Needed: the left-hand propeller of a small twin-motor aeroplane that is thrown by hand and lands on its belly.

- Motor: 13,000 rpm under load, 0.08 N m continuous and 0.12 N m peak.
- Thrust wanted: 7 N or more standing still, with pull left at 15 m/s.
- Rotation: anticlockwise seen from ahead.
- Shaft: M5, standing 14 mm out of a flat seat 9 mm across. A nut with a 10 mm face clamps the propeller and needs at least 5 mm of thread.
- Room: the fuselage side is 123 mm from the shaft's axis, and the blades must clear it by 30 mm. Behind the propeller the motor's bell, 28 mm across, turns with it; the bell's front face is 24 mm across and lies 1.5 mm behind the seat.
- It will hit grass and now and then a stone, and owners replace it.
- 3,000 a year, plus spares.

Clearance allows 93 mm of radius; I take a nominal 178 mm diameter. A pitch of 102 mm gives 22 m/s at 13,000 rpm, so it still pulls at 15 m/s. Three blades put more area into that circle than two.

Glass-filled nylon, injection moulded, is stiff enough to hold the pitch and tough enough for grass. One blade weighs about 2.6 g with its centre near 42 mm, so it pulls outward with 0.0026 x 0.042 x 1361² = 202 N. Over some 20 mm² at the hub that is about 10 MPa. Thrust of 3 N a blade adds nearly 30 MPa in bending. If the blades met the hub plainly, the sharp corner would about double these 40 MPa to 80, while moist glass-filled nylon breaks at some 100 MPa. That leaves too little for a knock, and a blade that breaks off can hurt someone. So from 9 mm off the axis inward each blade swells into the hub, above and below, on a radius of 5 mm. At the hub it is 4 mm thick instead of 2.7. The pull then has some 28 mm² and makes 7 MPa, and the section resists bending 1.7 times as well, which brings the 30 MPa down to 18. What is left of the corner sits in these 25 MPa, and even doubled they make 50, half of what breaks the nylon. Further out the plain blade stays below 40 MPa.

The chord is widest, 19 mm, at 32 mm radius, and thickness falls from 2.7 mm, where the swelling ends, to 1.4 mm. The trailing edge is blunt, 0.85 mm, so that the melt fills it. Near the hub the blade angle stops at 31°, which keeps the root shallow: the blades reach behind the seat, but clear the bell by about 0.5 mm.

The hub is 13 mm across with 0.7° of draft, and 8 mm high, which leaves 6 mm of thread for the nut. The 5.1 mm bore is drilled. The draft narrows the hub toward the front, except under the blades. There the rear half of the mould forms the hub's flank, and the same draft would be an undercut of up to 0.06 mm, so the flank under the blades narrows toward the seat, also by 0.7°. Where the two flanks meet, beside each leading edge, a step of about 0.1 mm stays on the hub.

The part in build123d (millimetres):

```python
"""Propeller left."""

import math
from itertools import accumulate
from build123d import *

PROP_D, PROP_PITCH, PROP_BLADES, HUB_D, HUB_H, HUB_DRAFT, PROP_BORE = 178, 102, 3, 13, 8, 0.7, 5.1
BLADE = [(4.5, 9, 2.8, 0), (11, 12, 2.6, 0), (20, 16.5, 2.3, 0), (32, 19, 2, 0), (46, 18.5, 1.8, 0), (60, 16, 1.7, 0), (73, 13, 1.6, 0.2), (82, 10.5, 1.5, 0.8), (PROP_D / 2 - 1, 6, 1.4, 2.8)]
BLADE_MAX_ANGLE, BLADE_Z = 31, 2.4
ROOT_END, ROOT_R = 9, 5  # from here inward each blade swells into the hub, above and below, on this radius


def faired(rows, count, growth=1.0):
    """Rows on curves that pass through the given ones without overshoot; each step is growth times the one before."""
    steps = [math.hypot(b[0] - a[0], max(abs(v - u) for u, v in zip(a[1:4], b[1:4]))) for a, b in zip(rows, rows[1:])]
    rates = [[(v - u) / h for u, v in zip(a, b)] for a, b, h in zip(rows, rows[1:], steps)]
    slopes = [rates[0], *([2 * p * q / (p + q) if p * q > 0 else 0 for p, q in zip(a, b)] for a, b in zip(rates, rates[1:])), rates[-1]]
    marks, out = [0, *accumulate(growth ** i for i in range(count - 1))], []
    for mark in marks:
        s, k = mark / marks[-1] * sum(steps), 0
        while k < len(steps) - 1 and s > steps[k]:
            s, k = s - steps[k], k + 1
        t, h = s / steps[k], steps[k]
        out.append([(1 + 2 * t) * (1 - t) ** 2 * a + t * (1 - t) ** 2 * h * p + t * t * (3 - 2 * t) * b + t * t * (t - 1) * h * q
                    for a, b, p, q in zip(rows[k], rows[k + 1], slopes[k], slopes[k + 1])])
    return out


def aerofoil(nose, tail, up, upper, lower):
    """A section from nose to tail. upper, lower: (per cent of the chord, height) from the nose to the trailing edge; the last stretch below is straight."""
    at = lambda u, h: nose + (tail - nose) * (u / 100) + up * h
    points = [*(at(u, -h) for u, h in lower[-2::-1]), nose, *(at(u, h) for u, h in upper)]
    marks = [*(-u ** 0.6 for u, _ in lower[-2::-1]), 0, *(u ** 0.6 for u, _ in upper)]
    heel = at(100, -lower[-1][1])
    return Face(Wire([Edge.make_spline(points, parameters=marks), Edge.make_line(points[-1], heel), Edge.make_line(heel, points[0])]))


def blade_chord(radius, chord, back, hand):
    """Nose and tail of a blade's chord. The blade lies along x; hand 1 turns from x to y and pulls toward z."""
    angle = math.radians(min(math.degrees(math.atan(PROP_PITCH / (2 * math.pi * radius))), BLADE_MAX_ANGLE))
    along, middle = Vector(0, hand * math.cos(angle), math.sin(angle)), Vector(radius, -hand * back, BLADE_Z)
    return middle + along * (chord / 2), middle - along * (chord / 2)


def blade_section(radius, chord, thick, back, hand):
    nose, tail = blade_chord(radius, chord, back, hand)
    up = (nose - tail).cross(Vector(-hand, 0, 0)).normalized()
    root = max(ROOT_END - radius, 0) ** 2 / (2 * ROOT_R)
    upper = [(3, 0.3 * thick), (14, 0.6 * thick + root / 2), (35, 0.75 * thick + root), (68, 0.62 * thick + root), (100, 0.5)]  # a blunt trailing edge that fills
    return aerofoil(nose, tail, up, upper, [(3, 0.18 * thick), (14, 0.25 * thick + root / 2), (35, 0.25 * thick + root), (100, 0.35)])


hand = 1

with BuildPart() as foot:  # the hub's flank under a blade: the rear half of the mould forms it, so it narrows toward the seat
    Cone(HUB_D / 2, HUB_D / 2 + HUB_H * math.tan(math.radians(HUB_DRAFT)), HUB_H, align=(Align.CENTER, Align.CENTER, Align.MIN))
    with BuildSketch(Plane.YZ.offset(4)):
        Polygon(*((hand * y, z) for y, z in ((-3.5, 0), (4.5, 0), (4.5, 5.3))), align=None)  # its sloping side is hidden in the blade
    extrude(amount=HUB_D / 2, mode=Mode.INTERSECT)
with BuildPart() as blade:
    loft([blade_section(*row, hand) for row in faired(BLADE, 32, 1.06)])  # closer rows at the root, where it swells
    add(foot.part)
with BuildPart() as prop:
    with BuildSketch():
        Circle(HUB_D / 2)
    extrude(amount=HUB_H, taper=HUB_DRAFT)
    with PolarLocations(0, PROP_BLADES):
        add(blade.part)
    Hole(PROP_BORE / 2)  # for the M5 shaft

result = prop.part
```
